A gear case with two axles sits in the right foot of a toy robot, and this inner half shell has to hold it and carry the robot on it. Datum: the ankle axis, 39 mm above the floor, at the foot's mid-plane; inward is positive. The case's side face lies at 21.3 mm, with 4 mm pegs, 3 mm long, 4 and 35 mm ahead and 27 mm down. Its top is 8 mm down, and its belly hangs to 37 mm down between 8 and 25 mm behind. The outer half has bosses for 2.6 mm screws 62.5 mm ahead and 20 mm down, and 31.5 mm behind and 25 mm down, and a link pin, also screwed, 13 mm behind and 24 mm up. The bosses' shoulders lie at -2 mm; their spigots and the pin are 4.6 mm thick and enter this half's sockets by 1.2 mm. A 4 mm thick link rides on the pin, from 0 to 4 mm. The shin's 7 mm journal enters from this side at 15.2 mm, and the shin's cheek hangs beside it from 24.4 mm inward, to 12.4 mm down. The motor's two wires come in at the seam, 4 mm ahead and 6 mm up. A toe cap has two 3 mm pegs in the seam, 70 mm ahead, 20 and 30.5 mm down. The other foot swings past, so stay within 40 mm. Expect 60 N on the foot, and 150,000 a year.

The load comes up from the wheels through the case, so the shell has to meet the case's top squarely. Two ribs, 1.2 mm thick, end 0.1 mm above it and pass the weight on, the front one into the foot's roof and the rear one into the tower's side wall, so the small pegs don't carry it alone. The pegs sit in 4.2 mm bores in two posts and fix the case fore and aft.

The belly hangs as low as the sole itself, so the floor has an opening there, and the case fills it, all but a strip 5.5 mm wide along the seam, which runs into the drive wheel's opening. A 7.2 mm bore in the tower takes the shin's journal.

This side faces the other foot and is hardly seen, so the three screw heads go here, in wells. Each well ends in a short socket that centres the outer half's boss or pin. The shell is injection moulded ABS with 1.5 mm walls and reaches 33 mm inward. Ribs along the seam lock its edge to the outer half.

CAD program (CadQuery, mm):

```python
"""Right foot inner.

X runs to the rear, Y up from the floor and Z inward from the foot's mid-plane. The ankle axis, from which the brief measures, lies at X 16, Y 39.
"""

import math
import cadquery as cq


def paired(half):
    """A whole outline from its right half."""
    return half + [(-p[0], *p[1:]) for p in half[::-1] if p[0]]


WALL, LIMB_WALL = 1.8, 1.5  # the second for the curved shells of legs and forearms
DRAFT = 1.5
BOSS_DRAFT = 0.6
CORNER = 0.8
SKIRT = 14  # how far the forms run on under the parting
PLAY = 0.2  # on the diameter of every moulded pivot
LEAD_IN = 0.4  # chamfer on spigots, journals, sockets and eyes
SEAM_RIB, SEAM_RIB_DEEP, SEAM_TAB, SEAM_PLAY, SEAM_STAGGER = 1.1, 2.2, 1.8, 0.12, 2.5  # ribs that interlock the walls along a seam
GLUE = 0.1  # round a glued peg
PEG = 3
CLEAR = 2.9
SPIGOT = 4.6
WELL = 5.4
TUBE = 8.2
SOCKET = 1.2  # depth to which a boss enters the tube that it is screwed to
FLOOR = 1.6  # under a screw's head
LEG_LINK_THICK = 4
LINK_ROOM = LEG_LINK_THICK + 0.4
LEG_X = 40
LINK_X = 38
ANKLE = (16, 39)
CROSS_FOOT = (29, 63)
PIVOT = 7
ANKLE_CHEEK = 26.4
FOOT_ROWS = [(0, -52.5, 51.5, 30, 23, 12, 16, 10), (6, -54.6, 53.4, 31.4, 24, 13, 17, 11), (12, -56, 54.5, 32, 25, 13, 18, 12), (20, -56, 53.5, 30.6, 24, 13, 17, 12), (28, -54, 48, 28.2, 22, 10, 15, 10),
             (36, -49.5, 41, 25, 19, 7, 12, 7), (42, -43, 38, 21.5, 15, 6, 10, 6), (48, -32, 36, 15.5, 10, 5, 7, 5)]
SOLE, TOE = 1.8, -54  # toe and heel touch down before the robot can tip
FOOT_SIDE = [(TOE, SOLE), (60, SOLE), (60, 38), (39, 36.5), (30, 33), (4, 33), (-8, 36.5), (-21, 40), (-21.8, 46.5), (TOE, 45)]
INSTEP = [(-47.5, 37), (-24, 37), (-23, 48), (-38, 47, 8)]
FOOT_FLANK = [(-27, 22), (-13, 11), (32, 11), (19, 21), (3, 22), (-6, 31), (-20, 35)]
HEEL_PLATE = [(40, 14), (55.6, 14), (55, 21, 4), (46, 33), (38, 33)]
HEEL_ARCH, TOE_ARCH = paired([(24, -2), (23, 19, 12), (11, 31, 12)]), paired([(24.5, 12.5), (22, 24, 10), (11, 33, 10)])  # seen from the rear and the front
TOWER, TOWER_HALF = [(-6, 25), (36.4, 25), (36.4, 46.6, 2), (2, 46.6, 6)], 15
HORN, HORN_HALF = [(17, 40), (36.2, 40), (33.4, 67.8, 4.6), (24.4, 67.8, 4.6)], 9.8  # it stands up in the shin and carries the shin link
FOOT_SEAM = [((5, 10), -90), ((-33, 35), 90)]
CHEEK_ROOM = [(-12, 50), (-12, 38.5), (1, 30.5), (6.5, 23.5, 6), (25.5, 23.5, 6), (31, 30.5), (43, 37.5), (43, 50)]
FOOT_SCREWS = [(-46.5, 19), (47.5, 14)]
TOE_PEGS = (8.5, 19)
CASE_LID = -7.3
CASE_DEEP = 14
CASE_SIDE = [(-35, 6, 4), (21, 6), (24.5, 2, 4), (41, 2, 8), (41, 20, 8), (24, 31, 6), (-25, 31, 6), (-35, 17, 5)]
CASE_MOUNTS, CASE_RIBS = [(-19, 12), (12, 12)], (-14, 16)


def moved_in(points, by):
    """The corners of an anticlockwise polygon whose sides are each moved inward by their own distance."""
    lines = []
    for a, b, d in zip(points, points[1:] + points[:1], by):
        way = (b - a) / abs(b - a)
        lines.append((a + 1j * way * d, way))
    return [p + u * ((q - p) * v.conjugate()).imag / (u * v.conjugate()).imag for (p, u), (q, v) in zip(lines[-1:] + lines, lines)]


def rim(outline, less, z):
    """A closed wire at height z, less inside an outline of (x, y) or (x, y, corner radius)."""
    points = [complex(*p[:2]) for p in outline]
    if sum((a.conjugate() * b).imag for a, b in zip(points, points[1:] + points[:1])) < 0:
        return rim(outline[::-1], less, z)
    points, corners, edges = moved_in(points, [less] * len(points)), [], []
    at = lambda p: cq.Vector(p.real, p.imag, z)
    for k, (p, given) in enumerate(zip(points, outline)):
        come, go = p - points[k - 1], points[(k + 1) % len(points)] - p
        turn = math.atan2((go / come).imag, (go / come).real)
        radius = max(given[2] - less * math.copysign(1, turn), 0.3) if len(given) > 2 else 0
        back = min(radius * math.tan(abs(turn) / 2), 0.48 * abs(come), 0.48 * abs(go))
        a, b = p - come / abs(come) * back, p + go / abs(go) * back
        corners.append((a, (a + b) / 2 + (p - (a + b) / 2) * math.cos(turn / 2) / (1 + math.cos(turn / 2)), b))
    for (a, middle, b), following in zip(corners, corners[1:] + corners[:1]):
        if a != b:
            edges.append(cq.Edge.makeThreePointArc(at(a), at(middle), at(b)))
        edges.append(cq.Edge.makeLine(at(b), at(following[0])))
    return cq.Wire.assembleEdges(edges)


def slab(outline, top=70, base=2 - SKIRT, less=0, draft=DRAFT, at=0, bevel=(0, 0)):
    """A drafted prism that has its outline at height at. A negative draft widens it upward; bevel is (inward, down)."""
    lean = lambda z: less + (z - at) * math.tan(math.radians(draft))
    levels = [(lean(base), base), (lean(top - bevel[1]), top - bevel[1])] + [(lean(top) + bevel[0], top)] * (bevel[1] > 0)
    return cq.Solid.makeLoft([rim(outline, d, z) for d, z in levels], True)


def pocket(outline, top, base=2 - SKIRT, less=0, draft=DRAFT, at=0):
    """A slab of the mould's steel with round corners and a round edge at its narrow end, so that it leaves no notch."""
    steel = slab([(*p[:2], max([*p[2:], less + CORNER + 0.6])) for p in outline], top, base, less, draft, at)
    return cq.Workplane(obj=steel).faces(">Z" if draft > 0 else "<Z").edges().fillet(CORNER).val()


def joined(body, *solids):
    """A body with solids added."""
    return body.newObject([body.val().fuse(*solids).clean()])


def relieved(body, *solids):
    """A body with solids taken away."""
    return body.newObject([body.val().cut(*solids).clean()])


def over(value):
    """The range above a value."""
    return value, math.inf


def close_to(value, by=0.3):
    """The range about a value."""
    return value - by, value + by


def within(x=over(-math.inf), y=over(-math.inf), z=over(-math.inf)):
    """A filter for the edges whose middles lie within ranges of x, y and z."""
    return lambda e: all(low < value < high for value, (low, high) in zip(e.positionAt(0.5).toTuple(), (x, y, z)))


def oblong(x0, x1, y0, y1):
    return [(x0, y0), (x1, y0), (x1, y1), (x0, y1)]


def post(place, d, start, end, draft=BOSS_DRAFT):
    """A round post or hole along Z, d across at start, that narrows toward end. A negative draft widens it."""
    plane = cq.Plane(origin=(*place, start), xDir=(1, 0, 0), normal=(0, 0, end - start))
    high = abs(end - start)
    if draft:
        body = cq.Solid.makeCone(d / 2, d / 2 - high * math.tan(math.radians(draft)), high)
    else:
        body = cq.Solid.makeCylinder(d / 2, high)
    return body.moved(cq.Location(plane))


def funnel(place, d, mouth, way=1, lead=LEAD_IN):
    """The lead-in of a hole that runs from its mouth along way."""
    return post(place, d + 2 * lead + 0.4, mouth - way * 0.2, mouth + way * (lead + 0.2), 45)


def seat(start, way, d, long):
    """A round seat that lies in the parting."""
    return cq.Workplane(cq.Plane(origin=(*start, 0), xDir=(0, 0, -1), normal=(*way, 0))).circle(d / 2).extrude(long).val()


def turned(point, centre, angle):
    angle = math.radians(angle)
    p = complex(*centre) + (complex(*point) - complex(*centre)) * complex(math.cos(angle), math.sin(angle))
    return p.real, p.imag


def row_at(rows, y):
    """The row at y, on curves that pass through the given rows and never overshoot them."""
    rates = [[(v - u) / (b[0] - a[0]) for u, v in zip(a, b)] for a, b in zip(rows, rows[1:])]
    slopes = [rates[0], *([2 * p * q / (p + q) if p * q > 0 else 0 for p, q in zip(a, b)] for a, b in zip(rates, rates[1:])), rates[-1]]
    k = sum(r[0] <= y for r in rows[1:-1])
    h = rows[k + 1][0] - rows[k][0]
    t = (y - rows[k][0]) / h
    return [(1 + 2 * t) * (1 - t) ** 2 * a + t * (1 - t) ** 2 * h * p + t * t * (3 - 2 * t) * b + t * t * (t - 1) * h * q for a, b, p, q in zip(rows[k], rows[k + 1], slopes[k], slopes[k + 1])]


def facets(rows, y, draft):
    """The six corners of a half section: foot, flank, chamfer, crown, chamfer, flank, foot."""
    before, (_, x0, x1, high, c0, c1, e0, e1), after = (row_at(rows, y + d) for d in (-1, 0, 1))
    lean0, lean1 = (math.tan(math.radians(draft)) * math.hypot(1, (after[i] - before[i]) / 2) for i in (1, 2))
    return [complex(x1 + lean1 * SKIRT, -SKIRT), complex(x1 - lean1 * (high - e1), high - e1), complex(x1 - lean1 * (high - e1) - c1, high),
            complex(x0 + lean0 * (high - e0) + c0, high), complex(x0 + lean0 * (high - e0), high - e0), complex(x0 - lean0 * SKIRT, -SKIRT)]


def hull(rows, less=0, crisp=(3, 3, 3), draft=3):
    """A smooth half body along Y, less inside the rows (y, x0, x1, height, chamfers along x at x0 and x1, chamfers down at x0 and x1).
    crisp: how flat its flanks, chamfers and crown are, from 1 (round) up."""
    low, high, net = rows[0][0], rows[-1][0], []
    count = round((high - low) / 2)
    for y in (low + (high - low) * k / count for k in range(count + 1)):
        before, shape, after = (facets(rows, y + d, draft) for d in (-2, 0, 2))
        drifts = [(after[n] + after[n + 1] - before[n] - before[n + 1]) / 8 * abs(shape[n + 1] - shape[n]) / (shape[n + 1] - shape[n]) for n in range(5)]
        corners = moved_in(shape, [less * math.hypot(1, drift.imag) for drift in drifts] + [0])
        under = lambda foot, knee: knee + (foot - knee) * min(2 * max(knee.imag, 0.5) / (knee.imag + SKIRT), 0.9)
        corners, line = [under(corners[0], corners[1]), *corners[1:5], under(corners[5], corners[4]), corners[5]], [corners[0]]
        for a, b, n in zip(corners, corners[1:], (*crisp, *crisp[1::-1], 1)):
            line += [a + (b - a) * m / n for m in range(n)]
        line.append(corners[-1])
        for _ in range(2):  # round the corners off
            line = [line[0], *(a + (b - a) * t for a, b in zip(line, line[1:]) for t in (0.25, 0.75)), line[-1]]
        net.append([cq.Vector(p.real, y, p.imag) for p in line])
    skin = cq.Face.makeSplineApprox(net, 0.15, minDeg=3)
    edges = sorted(skin.Edges(), key=lambda e: e.Center().y)
    ends, feet = edges[::3], edges[1:3]
    bases = [cq.Edge.makeLine(end.positionAt(0), end.positionAt(1)) for end in ends]
    caps = [cq.Face.makeFromWires(cq.Wire.assembleEdges(loop)) for loop in (*zip(ends, bases), [*feet, *bases])]
    return cq.Solid.makeSolid(cq.Shell.makeShell([skin, *caps])).fix()


def below():
    """All that lies under a flat parting."""
    return cq.Solid.makeBox(600, 800, 80, cq.Vector(-300, -300, -80))


def crossings(form, start, end):
    """The ends of what lies within a form of a straight line."""
    return [v.Center() for v in cq.Edge.makeLine(cq.Vector(start), cq.Vector(end)).intersect(form).Vertices()]


def roof(form, place):
    """The height of a form's upper face."""
    return max(p.z for p in crossings(form, (*place, -50), (*place, 100)))


def panels(skin, outlines, at=15, base=1):
    """What stands of a skin within outlines."""
    return [s for o in outlines for s in skin.intersect(slab(o, at + 28, base, at=at, draft=2)).Solids()]


def end_panel(skin, outline, way):
    """What stands of a limb's skin within an outline that is seen from its rear (way 1) or its front (-1)."""
    turn = cq.Location(cq.Vector(0, 0, 0), cq.Vector(0, 1, 0), 90 * way)
    return skin.intersect(slab(outline, 70, 5, draft=0).moved(turn)).Solids()


def seam_ribs(room, spots):
    """Ribs on the wall whose ends stand past the parting, just inside the other half's wall.
    Those of the two halves lie side by side, so that neither wall can slip past the other."""
    ribs = []
    for start, way in spots:
        ray = cq.Vector(math.cos(math.radians(way)), math.sin(math.radians(way)), 0)
        start = cq.Vector(*start, 0.2) + ray.cross(cq.Vector(0, 0, -SEAM_STAGGER))
        hit = sorted(crossings(room, start, start + ray * 60), key=lambda p: (p - start).Length)[1]
        normal = room.facesIntersectedByLine(start, ray, direction="AlongAxis")[0].normalAt(hit)
        wall = cq.Location(cq.Plane(origin=(hit.x, hit.y, 0), xDir=(normal.x, normal.y, 0), normal=(0, 0, 1)))
        plan = lambda out, less=0: oblong(less - SEAM_RIB_DEEP, out, less - SEAM_RIB / 2, SEAM_RIB / 2 - less)
        tab = cq.Solid.makeLoft([rim(plan(-SEAM_PLAY - LEAD_IN, 0.04), 0, -SEAM_TAB), rim(plan(-SEAM_PLAY), 0, 0)], True)
        ribs += [slab(plan(0.7), 45, 0, draft=-0.5).moved(wall), tab.moved(wall)]
    return ribs


def web(place, way, level=0, wide=5, long=9):
    """Ties a boss to the wall next to it, so that no thin blade of steel is left between them."""
    return slab([turned((place[0] + x, place[1] + y), place, way) for x, y in oblong(0.5, long, -wide / 2, wide / 2)], 60, level + 0.6, draft=-BOSS_DRAFT, at=level)


def well(place, level=0):
    """The recess for a screw's head, in a tube that ends at level."""
    return post(place, WELL, level + SOCKET + FLOOR, 60, -BOSS_DRAFT)


def well_tube(place, level=0):
    return post(place, TUBE, level, 60, -BOSS_DRAFT)


def well_holes(place, level=0):
    return [post(place, SPIGOT + PLAY + 0.1, level - 1, level + SOCKET), funnel(place, SPIGOT + PLAY + 0.1, level), post(place, CLEAR, level, level + SOCKET + FLOOR + 0.5, 0)]


def foot_skin(less=0):
    return hull(FOOT_ROWS, less, (1, 1, 3))


link = LEG_X - LINK_X + LINK_ROOM / 2
level = -2
cheek, raised = ANKLE_CHEEK - WALL - 0.9, foot_skin(-0.8)

outside = joined(
    cq.Workplane(obj=foot_skin()),
    *panels(raised, [FOOT_FLANK], 28),
    *end_panel(raised.intersect(slab(oblong(38, 70, -5, 50), 40)), HEEL_ARCH, 1),
    *end_panel(raised.intersect(slab(oblong(-70, -35, -5, 50), 40)), TOE_ARCH, -1),
)
outside = outside.intersect(slab(FOOT_SIDE, 40, draft=1))
outside = joined(
    outside,
    slab(INSTEP, 10, draft=3, bevel=(1.2, 1.5)),
    slab(HEEL_PLATE, 19, draft=4, bevel=(4, 8)),
    slab(TOWER, TOWER_HALF),
    slab(HORN, HORN_HALF, draft=1, bevel=(0.9, 1.8)),
)
outside = outside.edges().filter(within(x=(FOOT_SIDE[5][0], FOOT_SIDE[4][0]), y=close_to(FOOT_SIDE[4][1], 0.5), z=close_to(TOWER_HALF))).fillet(CORNER)  # the tower's root
outside = relieved(outside, pocket(CHEEK_ROOM, 40, cheek, draft=-3, at=cheek))
outside = relieved(outside, *(well(p, level) for p in FOOT_SCREWS), well(CROSS_FOOT, link))

room = (
    cq.Workplane(obj=foot_skin(LIMB_WALL))
    .intersect(slab(FOOT_SIDE, 40, less=LIMB_WALL, draft=1))
    .cut(slab(CHEEK_ROOM, 40, cheek - WALL, -WALL, -3, cheek))
)
room = room.edges().filter(within(y=close_to(SOLE + LIMB_WALL, 1), z=over(0))).fillet(CORNER)  # along the sole
room = room.edges().filter(within(y=(CHEEK_ROOM[3][1] - 3, CHEEK_ROOM[3][1]), z=over(cheek + 3))).fillet(CORNER)  # under the shin's cheek
room = room.edges().filter(within(x=(FOOT_SIDE[5][0], FOOT_SIDE[3][0] - 4), y=over(FOOT_SIDE[4][1] - WALL - 0.5), z=close_to(cheek - WALL, 0.1))).fillet(CORNER)
room = room.edges().filter(within(x=close_to(FOOT_SIDE[8][0] - LIMB_WALL, 0.5), y=over(FOOT_SIDE[7][1]), z=over(0))).fillet(CORNER)  # behind the instep
room = joined(room, pocket(TOWER, TOWER_HALF - WALL, less=WALL), pocket(HORN, HORN_HALF - WALL, less=WALL, draft=1))

inside = joined(room, below())
inside = joined(inside, slab(oblong(8, 15.5, 42, 50), 5.5, draft=5), slab(oblong(12, 40, CROSS_FOOT[1] - 6, 75), link + 0.3, draft=5))  # ways for the wires and the shin link
inside = relieved(inside, post(ANKLE, PIVOT + 3, TOWER_HALF - 3.6, 40, -BOSS_DRAFT), web(ANKLE, 90, TOWER_HALF - 4, 7), *seam_ribs(room.val(), FOOT_SEAM))
inside = joined(inside, slab(oblong(22, 39.8, -2, 6), CASE_DEEP - CASE_LID + 0.4, draft=3, at=CASE_DEEP - CASE_LID))  # the gear case's belly fills this, all but a strip along the seam
inside = relieved(inside, *(slab(oblong(y - 0.6, y + 0.6, CASE_SIDE[5][1] + 0.1, 37), 40, -CASE_LID - 1, draft=-0.5, at=-CASE_LID) for y in CASE_RIBS))  # these bear the wheels' load from the top of the case
inside = relieved(inside, *(s for p in FOOT_SCREWS for s in (well_tube(p, level), web(p, 180 * (p[0] < 0), 0, 7))), well_tube(CROSS_FOOT, link))
inside = relieved(inside, *(post(p, 6.8, CASE_DEEP - CASE_LID + 0.05, 40, -BOSS_DRAFT) for p in CASE_MOUNTS))
inside = joined(
    inside,
    *(s for p in FOOT_SCREWS for s in well_holes(p, level)),
    *well_holes(CROSS_FOOT, link),
    *(post(p, 4 + PLAY, CASE_DEEP - CASE_LID - 1, roof(room.val(), p) - 0.5) for p in CASE_MOUNTS),
)
inside = joined(inside, post(ANKLE, PIVOT + PLAY, TOWER_HALF + 1, 0, -BOSS_DRAFT), *(seat((TOE - 2, z), (1, 0), PEG + GLUE, 5) for z in TOE_PEGS))

result = relieved(outside, inside.val())
```
